- This is the column of a welding robot's pedestal. It joins a floor plate to a top plate, with 560 mm between their facing sides.
- Both plates have a 220 mm hole on the column's axis, which the column must surround.
- The robot is bolted to the top plate by four M16 bolts on a 290 mm square about the same axis. Their nuts, 28 mm across corners, are put on from below by hand and spanner.
- Stiffness: under a moment of 1.5 kN m the top may tilt by no more than 0.1 mrad, or the wire tip wanders.
- Strength: 6.3 kN m when a runaway arm hits its stop.
- Dry workshop, with spatter.
- 1,200 a year.

Stiffness decides this part. A round tube is equally stiff whichever way the arm points, and it comes as stock that needs only two saw cuts.

At 323.9 mm outside and 6 mm wall, the second moment of area is 76 x 10⁶ mm⁴. The tilt is 1.5 x 10⁶ x 560 / (210,000 x 76 x 10⁶) = 0.053 mrad. A 245 mm tube of the same wall would still surround the holes, but would tilt by about 0.12 mrad and fail. Strength is no issue: 6.3 kN m gives 13 MPa.

The bolts set the upper limit. They lie 205 mm from the axis, and the tube's wall ends at 162 mm, so about 29 mm is left between wall and nut for a spanner. The 312 mm bore surrounds the 220 mm holes with room to spare.

The outside is a stock size. The usual one below it, 273 mm, would tilt by 0.089 mrad with the same wall, which leaves only a tenth of the limit for the give of plates and welds. A size between the two, such as 305 mm, would be stiff enough but would have to be made to order.

Mild steel S235 welds readily to both plates. The ends are sawn square to 560 mm, and the tube is painted with the finished pedestal.

CAD program (FreeCAD, mm):

```python
"""Pedestal tube."""

import FreeCAD as App
import Part
from FreeCAD import Vector

PEDESTAL_HEIGHT = 600
PLATE_T = 20
PEDESTAL_D = 323.9  # a stock size of tube
PEDESTAL_WALL = 6

length = PEDESTAL_HEIGHT - 2 * PLATE_T
outer = Part.makeCylinder(PEDESTAL_D / 2, length)
bore = Part.makeCylinder(PEDESTAL_D / 2 - PEDESTAL_WALL, length)
tube = outer.cut(bore)

result = tube
Part.show(result)
```
